- Catches outside air in flight and feeds it into the engine cowl of a pusher drone.
- Datum: the lowest point of the cowl's front edge, on the centreline.
- The cowl's inlet is 300 mm wide and runs from 29 to 224 mm behind the datum.
- The cowl's underside rises about 43 mm over the first 254 mm aft. Across, it curves up about 10 mm at 180 mm from the middle.
- The engine's hot tailpipe, lagged and 56 mm across, comes down through the cowl 262 mm left of the middle and 164 mm behind the datum. It ends 85 mm below the datum. An air-cooled shroud, 90 mm across, covers it down to 35 mm below the datum.
- The mouth must face forward, with at least 0.042 m² open.
- Nothing may hang more than 160 mm below the datum, to keep clear of the gravel.
- Ram pressure reaches 3 kPa. The air is at outside temperature; rain and small stones come with it.
- Six a year.

The part is a curved duct that must match a doubly curved cowl. Six a year won't pay for a mould, so I print it in PA12 and paint it.

The mouth is 356 mm wide inside and about 131 mm high under the cowl, which gives 0.047 m². Its lowest edge hangs 135 mm below the datum. From there the floor rises aft until it meets the cowl 265 mm behind the mouth, so the air is turned up into the inlet. The outside climbs at about 54° over its last 65 mm; the air won't follow that, so it leaves a wake and some drag. The sides draw in from 364 to 332 mm overall. Both stay outside the 300 mm opening.

The side walls are 4 mm thick. The floor is 4 mm at the mouth, but thins to about 2.6 mm where it climbs, some 200 mm behind the mouth. The lower corners have a 26 mm outside radius. The top edges are cut to the cowl's own surface, less a thin glue line. That leaves only the wall's edge as bond area, so the joint needs careful preparation and a pull test.

The tailpipe's shroud passes 38 mm from the left wall, and the last 50 mm of lagged pipe, below the shroud, 55 mm from it. PA12 melts near 185 °C and softens well before, and a bare wall would have only the lagging and the shroud to guard it. How hot they get isn't known. So the whole outside of the left wall and its lower corner is covered, over the paint, with self-adhesive aluminised glass cloth, which reflects most of the radiant heat. Its front edge is folded round into the mouth, so that the air can't peel it off into the propeller. The cloth does little against hot air, so a temperature label inside that wall still has to stay below 100 °C on the first ground run.

The part in build123d (millimetres):

```python
"""Cooling scoop. It rams the cooling air into the lower cowl's inlet.

x points right, y forward and z up. The brief's datum lies at (0, 133.5, 565).
"""

import functools
import math
from bisect import bisect
from build123d import *

BOND = 0.15  # glue line
ROUTED = 7  # radius of routed corners
NOSE_Y = 2640
COWL_Y = 134
COWL_END = -775
SILL_Z = 1205
POD_LEAN = 1.3
FIREWALL_ROW = (COWL_Y, 426, 565, 1335, SILL_Z, 3.0, 3.6)
POD = [(NOSE_Y, 0, 778, 778, 778, 2, 2), (2570, 125, 680, 900, 788, 2, 2.1), (2430, 204, 622, 1008, 815, 2.1, 2.4), (2150, 287, 575, 1150, 880, 2.2, 2.9), (1800, 346, 552, 1258, 955, 2.3, 3.3),
       (1400, 382, 542, 1322, 1032, 2.4, 3.6), (1000, 402, 540, 1343, 1098, 2.5, 3.7), (600, 415, 545, 1335, 1152, 2.7, 3.7), FIREWALL_ROW]
COWL = [(COWL_END, 190, 1030, 1366, SILL_Z, 2.3, 2.3), (-740, 268, 978, 1367, SILL_Z, 2.6, 2.5), (-680, 342, 916, 1370, SILL_Z, 2.9, 2.7), (-580, 408, 832, 1378, SILL_Z, 3.1, 2.9),
        (-350, 442, 695, 1386, SILL_Z, 3.2, 3.1), (-120, 437, 608, 1366, SILL_Z, 3.1, 3.4), FIREWALL_ROW]
COWL_FOCUS = -805  # where the cowl's lines would close
SCOOP, SCOOP_WALL = [(130, 182, 430), (85, 182, 432), (10, 181, 455), (-70, 176, 520), (-135, 166, 608)], 4  # y, half width, bottom; a mouth of 0.047 m2


def sin(angle):
    return math.sin(math.radians(angle))


def cos(angle):
    return math.cos(math.radians(angle))


def tan(angle):
    return math.tan(math.radians(angle))


def steps(first, last, count):
    return [first + (last - first) * k / (count - 1) for k in range(count)]


def spline_through(places, values, at):
    """A natural cubic spline, its first and last cubics carried on past its ends."""
    count, gaps = len(places), [b - a for a, b in zip(places, places[1:])]
    bend, factor = [0.0] * count, [0.0] * count
    for k in range(1, count - 1):
        pivot = 2 * (gaps[k - 1] + gaps[k]) - gaps[k - 1] * factor[k - 1]
        factor[k] = gaps[k] / pivot
        bend[k] = (6 * ((values[k + 1] - values[k]) / gaps[k] - (values[k] - values[k - 1]) / gaps[k - 1]) - gaps[k - 1] * bend[k - 1]) / pivot
    for k in range(count - 2, 0, -1):
        bend[k] -= factor[k] * bend[k + 1]
    k = min(max(bisect(places, at), 1), count - 1)
    b = (at - places[k - 1]) / gaps[k - 1]
    a = 1 - b
    return a * values[k - 1] + b * values[k] + ((a**3 - a) * bend[k - 1] + (b**3 - b) * bend[k]) * gaps[k - 1] ** 2 / 6


HULLS = {"pod": (POD, NOSE_Y, -1), "cowl": (COWL, COWL_FOCUS, 1)}


@functools.cache
def hull_row(hull, y):
    """The row at y. Sizes run smoothly over the root of the distance from the tip, which rounds the tip."""
    rows, tip, _ = HULLS[hull]
    places = [math.sqrt(abs(r[0] - tip)) for r in rows]
    return [spline_through(places, [r[i] for r in rows], math.sqrt(abs(y - tip))) for i in range(1, 7)]


def hull_point(hull, y, turn):
    """The skin at y; turn is 0 at the right side's widest line, 90 on top and -90 below."""
    half, bottom, top, mid, above, below = hull_row(hull, y)
    high, power = (top - mid, above) if turn >= 0 else (mid - bottom, below)
    reach = (abs(cos(turn)) ** power + abs(sin(turn)) ** power) ** (-1 / power)
    rise = high * reach * sin(turn)
    return Vector((half - tan(POD_LEAN) * abs(rise)) * reach * cos(turn), y, mid + rise)


def hull_normal(hull, y, turn):
    along = hull_point(hull, y + 0.01, turn) - hull_point(hull, y - 0.01, turn)
    round_about = Vector(0, 0, cos(turn)) if turn % 180 == 0 else hull_point(hull, y, turn + 0.01) - hull_point(hull, y, turn - 0.01)
    return along.cross(round_about).normalized()


def hull_inside(hull, y, turn, inset, shift=0.0):
    """A point inset from the skin, in the plane at y + shift."""
    normal = hull_normal(hull, y, turn)
    flat = Vector(normal.X, 0, normal.Z)
    return hull_point(hull, y, turn) + Vector(0, shift, 0) - flat * ((inset + shift * normal.Y) / flat.length**2)


@functools.cache
def hull_body(hull, inset, length=None):
    """The whole body, or only so much of it from its tip."""
    rows, tip, way = HULLS[hull]
    first, count = (1, 9 if length else 42) if hull == "pod" else (3.5, 26)
    sections = []
    for root in steps(first, math.sqrt(length or abs(COWL_Y - tip) + 70), count):
        y = tip + way * root**2
        shift = -inset * sum(hull_normal(hull, y, turn).Y for turn in (0, 90, 180, -90)) / 4
        arcs = [[hull_inside(hull, y, side * turn, inset, shift) for turn in steps(0, 180, 33)] for side in (1, -1)]
        sections.append(Wire([Edge.make_spline(arcs[0], parameters=list(range(33))), Edge.make_spline(arcs[1][::-1], parameters=list(range(33)))]))
    return Solid.make_loft(sections)


def outline(*runs, rounded=(), radius=ROUTED):
    """A face from corners and curves (lists of points; three points make an arc), joined by lines. The corners in rounded get the radius."""
    runs = [[Vector(*p) for p in run] if isinstance(run, list) else [Vector(*run)] for run in runs]
    edges = []
    for run, following in zip(runs, runs[1:] + runs[:1]):
        if len(run) > 1:
            edges.append(Edge.make_three_point_arc(*run) if len(run) == 3 else Edge.make_spline(run))
        if (run[-1] - following[0]).length > 1e-6:
            edges.append(Edge.make_line(run[-1], following[0]))
    face = Face(Wire(edges))
    corners = [v for v in face.vertices() if any((Vector(v) - Vector(*p)).length < 1e-3 for p in rounded)]
    face = face.fillet_2d(radius, corners) if corners else face
    return face if face.normal_at().Z > 0 else -face


def window(x, y, radius=ROUTED, plane=Plane.XY):
    """A rectangle from its two spans, laid from the plane onto z = 0."""
    corners = [tuple(plane.from_local_coords(p))[:2] for p in ((x[0], y[0]), (x[1], y[0]), (x[1], y[1]), (x[0], y[1]))]
    return outline(*corners, rounded=corners if radius else (), radius=radius)


def body(inset):
    rows = [(SCOOP[0][0] + inset, *SCOOP[0][1:]), *SCOOP[1:-1], (SCOOP[-1][0] + inset, *SCOOP[-1][1:])]
    return Solid.make_loft([(Plane.XZ.offset(-y) * window((inset - half, half - inset), (bottom + inset, 680 + inset), 26 - inset)).outer_wire() for y, half, bottom in rows])
with BuildPart() as scoop:  # the outside of its left wall is covered with aluminised glass cloth, against the tailpipe's heat
    add(body(0))
    add([body(SCOOP_WALL), hull_body("cowl", -BOND / 2)], mode=Mode.SUBTRACT)

result = scoop.part
```
